Dust must not enter a hand-wired plug where its cord goes in. The cord is round, anywhere from 6.4 to 17.5 mm, and the electrician pushes it in from outside.

Take the outer end face of the plug as datum. The cord hole is 21.2 mm in diameter through a 2.2 mm wall. Round it, the outer 1 mm is recessed to 28.4 mm diameter. Two flat walls, 22.4 mm apart, stand outward from the end face on either side of the hole, and the part has to pass between them at assembly. Inside, there is free room for several millimetres.

It must stay put when a cord is pushed through, fit every cord size without spare parts, and work from -20 to 60 °C. Water is no concern. We need 200,000 a year.

One piece has to suit cords that differ by 11 mm, so I use a thin EPDM skin that the electrician opens to size. EPDM stays flexible at -20 °C.

The skin is 0.8 mm thick with a 5.5 mm hole. Grooves at 8, 11 and 14 mm leave 0.3 mm to tear. He tears out the largest ring that is at least 1 mm smaller than his cord; with next to no stretch, a cord slightly out of round would leave gaps for dust. The tightest case is a cord of just under 9 mm in the 5.5 mm hole, a stretch of 64%, which EPDM bears. A 6.4 mm cord is 0.9 mm larger than the same hole, a stretch of 16%. The loosest is a 15 mm cord in the 14 mm ring, a stretch of 7%.

The part buttons in from outside. Its 28 mm flange lies in the recess, so an entering cord pushes it home. The neck is 21.6 mm for a 21.2 mm hole, and the groove is 0.8 mm wide for the remaining 1.2 mm of wall, so both are squeezed. A 23.6 mm lip holds inside and is small enough to strip from the press mould.

Two flats, 22.2 mm apart, let it pass between the walls.

The part in CadQuery (millimetres):

```python
"""Cord seal. Buttons into the shell from outside, so that an entering cord presses it on its flange; against dust, not water"""

import cadquery as cq

PLAY = 0.2
END_R = 23.5
WALL = 2.2
EAR_IN = 11.2
CORD_HOLE, SEAL_R, SEAL_LIP, SEAL_T, SEAL_SQUEEZE = 21.2, 14, 1.2, 1, 0.2
SKIN_T, SKIN_HOLE, TEAR_D, TEAR_T = 0.8, 5.5, (8, 11, 14), 0.3  # the seal's skin is torn out at the largest ring that is at least 1 mm smaller than the cord

neck, lip = CORD_HOLE / 2 + SEAL_SQUEEZE, CORD_HOLE / 2 + SEAL_LIP
low, high, skin = SEAL_T + SEAL_SQUEEZE, WALL - SEAL_SQUEEZE, WALL + SEAL_T - SKIN_T

tears = []
for d in TEAR_D:
    tears += [(d / 2 - 0.3, skin), (d / 2, skin + SKIN_T - TEAR_T), (d / 2 + 0.3, skin)]

seal = (
    cq.Workplane("XZ")
    .polyline([(neck - SEAL_T, 0), (SEAL_R, 0), (SEAL_R, low), (neck, low), (neck, high), (lip, high), (lip, skin + 0.2), (neck, skin + SKIN_T),
               (SKIN_HOLE / 2, skin + SKIN_T), (SKIN_HOLE / 2, skin), *tears, (neck - SEAL_T, skin)])
    .close()
    .revolve(360, (0, 0, 0), (0, 1, 0))
)
flats = cq.Workplane("XY").box(2 * EAR_IN - PLAY, 2 * END_R, 2 * WALL, centered=(True, True, False))
seal = seal.intersect(flats)  # two flats pass between the plug's two flat walls

result = seal
```
